Under the turntable of a toy excavator, this piece turns with the column and slides on a flat wooden base, carrying a tilting moment of about 0.1 N m when the arm is stretched out. From the swing axis, with x along the arm, it must pass an M3 centre screw and four column tabs, 3.5 x 2.5 mm, at x ±5, y ±13.75, and receive the tips of two 2.2 mm tapping screws at y ±17.5. A crank screw's head, 5.7 mm across and 1.65 mm high, hangs beside it at 24 mm radius and must not touch the base; the base has stop slots out to 17 mm radius. Make 20,000 a year.

Tilt presses one edge of the disc onto the base, with about 0.1 N m / 21 mm = 5 N, so the disc should be as wide as it can be. The crank screw's head sets the limit: its inner edge is at 24 − 2.85 = 21.15 mm, and a 42 mm disc clears it by 0.15 mm. That also leaves a full sliding ring outside the base's slots.

Laser-cut 2.5 mm plywood gives the height: the hanging head stays 0.85 mm above the base.

The tab slots are 3.7 x 2.7 mm, loose all round, so they do not fight the joint above. The two 1.8 mm holes are pilots for the tapping screws, and the centre hole is 3.2 mm.

The part in FreeCAD (millimetres):

```python
"""Thrust disc. Turns with the slew disc and slides on the base."""

import FreeCAD as App
import Part
from FreeCAD import Vector

T = 2.5  # plywood, all wooden pieces
PLAY = 0.2  # of a tab across its slot, for the sheet's thickness scatters
SLOT = T + PLAY
RUN = 0.25  # side play of one link in the next
PIVOT_HOLE = 3.2  # an M3 screw runs in it
PILOT_HOLE = 1.8
THRUST_D = 42
PLINTH_SCREW_R = 17.5
COLUMN_TAB, COLUMN_TAB_PITCH = 3.5, 10  # two to a side, through the foot and both discs
CRADLE_IN = 7
BOOM_IN = CRADLE_IN + T + RUN
OUTER_IN = BOOM_IN + T + RUN  # column, stick and bucket sides

disc = Part.makeCylinder(THRUST_D / 2, T)

cuts = [Part.makeCylinder(PIVOT_HOLE / 2, T)]
slot_length = COLUMN_TAB + PLAY
for x in (-COLUMN_TAB_PITCH / 2, COLUMN_TAB_PITCH / 2):
    for y in (-(OUTER_IN + T / 2), OUTER_IN + T / 2):
        cuts.append(Part.makeBox(slot_length, SLOT, T, Vector(x - slot_length / 2, y - SLOT / 2, 0)))
for y in (-PLINTH_SCREW_R, PLINTH_SCREW_R):
    cuts.append(Part.makeCylinder(PILOT_HOLE / 2, T, Vector(0, y, 0)))

result = disc.cut(cuts)
Part.show(result)
```
